An arm shell on a motorised brace needs padding between hard plastic and a bare or sleeved upper arm. It's worn for up to two hours at a time, so sweat and wiping matter.

Measure x along the arm from the elbow axis, and height from the inside of the shell's back. The back is flat for 16 mm across, then turns through 89° at 40 mm radius into a wing on each side. The shell spans x = 45 to 215 at the back. The outer wing narrows to x = 76 to 191 at its top and has a strap slot centred 73.5 mm up. The trunk-side wing is cut away toward the elbow, to x = 98 at 51.5 mm up, and its slot is centred 45.7 mm up. Both slots are 3.5 mm wide and tilted 6°.

The battery pack's screws, with 5.7 mm heads at x = 75 and 160, must stay reachable. Screw heads at 60 and 146 stand 1.3 mm proud. One per brace, 3,000 a year.

Closed-cell EVA foam, 4 mm thick, is soft on the skin, soaks up no sweat, wipes clean and covers the 1.3 mm screw heads. It is die-cut flat as one piece, shaped warm to the shell and glued in, so no seam lies under the arm.

The blank bends at 36 mm inside radius on both sides, which puts its back on the shell's 40 mm radius. The two sides differ, as each follows its wing up to the slanted top edge. On the outer wing it runs 36 mm past the curve at the elbow end, rising to 49 mm. On the trunk side it runs 12 mm, rising to 22 mm, and its elbow edge slants with the cut-back wing. A plainer blank that stops at the strap slots, 30 and 1.5 mm past the curve, would leave the top 11 to 19 mm of the trunk-side wing bare against the inside of the arm, and the top 7 to 17 mm of the outer wing bare against its outside, except under the strap.

On the outer wing the strap passes through a 59 x 6 mm slot over the shell's, centred at x = 130. On the trunk side it turns back inside the wing, round the shell's bar above the slot, and at most 3 mm lies between strap and bar: too little for the foam. So a notch 51 mm wide, centred at x = 128, runs from the slot out to the top edge, and the 45 mm strap itself lies between the bar and the arm. About 3 mm of plastic stays bare on either side of the strap there. The outer wing's foam also covers the head of the harness tab's post at x = 173, which stands 1.3 mm proud like the screws'.

At the back it starts at x = 42, so 3 mm of foam covers the shell's edge toward the elbow. On the wings it stands up to about 10 mm past the shell's edges, at both ends. Two 7 mm holes let a driver and the screw heads through.

The part in CadQuery (millimetres):

```python
"""Shell liner."""

import math
import cadquery as cq

FAR = 400  # beyond every piece
SHELL_FLAT = 16
SHELL_R = 43
SHELL_WALL = 3
SHELL_FLARE = 1
SHELL_SLOT_TURN = 6
PACK_FIXINGS_X = (75, 160)
LINER_T = 4

BEND_START = SHELL_FLAT / 2
BEND_ANGLE = 90 - SHELL_FLARE
BEND_R = SHELL_R - SHELL_WALL - LINER_T


def k_factor(radius, t):
    return 0.38 if radius <= t else 0.43 if radius <= 3 * t else 0.5


def allowance(angle, radius, t):
    return math.radians(abs(angle)) * (radius + t * k_factor(radius, t))


BEND_LENGTH = allowance(BEND_ANGLE, BEND_R, LINER_T)


def swung(shape, side, share=1.0):
    """A piece of the flat blank, carried round the bend on one side (1 or -1)."""
    x, hinge = side * BEND_START, LINER_T + BEND_R
    return shape.translate((-side * BEND_LENGTH * share, 0, 0)).rotate(
        (x, 0, hinge), (x, 1, hinge), -side * BEND_ANGLE * share
    )


def bend(blank, side):
    """The bent strip between the flat middle and a wing, as wide as the blank all along."""
    steps = max(6, round(BEND_ANGLE / 4))
    sections = []
    for i in range(steps + 1):
        x = side * (BEND_START + BEND_LENGTH * i / steps)
        line = cq.Edge.makeLine(cq.Vector(x, 0, LINER_T / 2), cq.Vector(x, FAR, LINER_T / 2))
        ys = sorted(v.Y for v in blank.val().intersect(line).Vertices())
        y0, y1 = (ys[0], ys[-1])[::side]
        corners = [(x, y0, 0), (x, y1, 0), (x, y1, LINER_T), (x, y0, LINER_T)]
        section = cq.Wire.makePolygon([cq.Vector(*p) for p in corners], close=True)
        sections.append(swung(section, side, i / steps))
    return cq.Workplane(obj=cq.Solid.makeLoft(sections))


def shell_liner_blank():  # y runs along the arm
    arc_end = BEND_START + BEND_LENGTH
    side = [(SHELL_FLAT / 2 - 1, 42), (arc_end + 2, 52), (arc_end + 35, 69), (arc_end + 50, 198), (arc_end + 2, 213), (SHELL_FLAT / 2 - 1, 215)]
    under = [side[0], (28, 45), (arc_end + 11.5, 91), (arc_end + 23, 202), *side[-2:]]  # it follows the cut-back wing
    points = [*side, *[(-x, y) for x, y in under[::-1]]]
    radii = [0, 8, 12, 12, 8, 0, 0, 8, 12, 12, 40, 0]

    blank = cq.Workplane("XY").polyline(points).close().extrude(LINER_T)
    for (x, y), radius in zip(points, radii):
        if radius:
            blank = blank.edges(cq.selectors.NearestToPointSelector((x, y, LINER_T / 2))).fillet(radius)

    # to reach the pack's screws
    fixings = (
        cq.Workplane("XY")
        .pushPoints([(0, y) for y in PACK_FIXINGS_X])
        .circle(7 / 2)
        .extrude(LINER_T)
    )
    # over the outer wing's slot
    slot = (
        cq.Workplane("XY")
        .pushPoints([(arc_end + 34.2, 130)])
        .slot2D(59, 6, 90 - SHELL_SLOT_TURN)
        .extrude(LINER_T)
    )
    # open at the top: here the strap turns back inside, close round the shell's bar
    opening = (
        cq.Workplane("XY")
        .box(51, 20, 4 * LINER_T)
        .edges("|Z")
        .fillet(3)
        .translate((0, 7, 0))
        .rotate((0, 0, 0), (0, 0, 1), 90 + SHELL_SLOT_TURN)
        .translate((-arc_end - 6.4, 128, 0))
    )
    return blank.cut(fixings).cut(slot).cut(opening)


blank = shell_liner_blank()
liner = blank.intersect(cq.Workplane("XY").box(2 * BEND_START, 2 * FAR, FAR))
for side in (1, -1):
    beyond = cq.Workplane("XY").box(FAR, 2 * FAR, FAR).translate(
        (side * (BEND_START + BEND_LENGTH + FAR / 2), 0, 0)
    )
    wing = swung(blank.intersect(beyond), side)
    liner = liner.union(bend(blank, side), tol=1e-4).union(wing, tol=1e-4)

result = liner
```
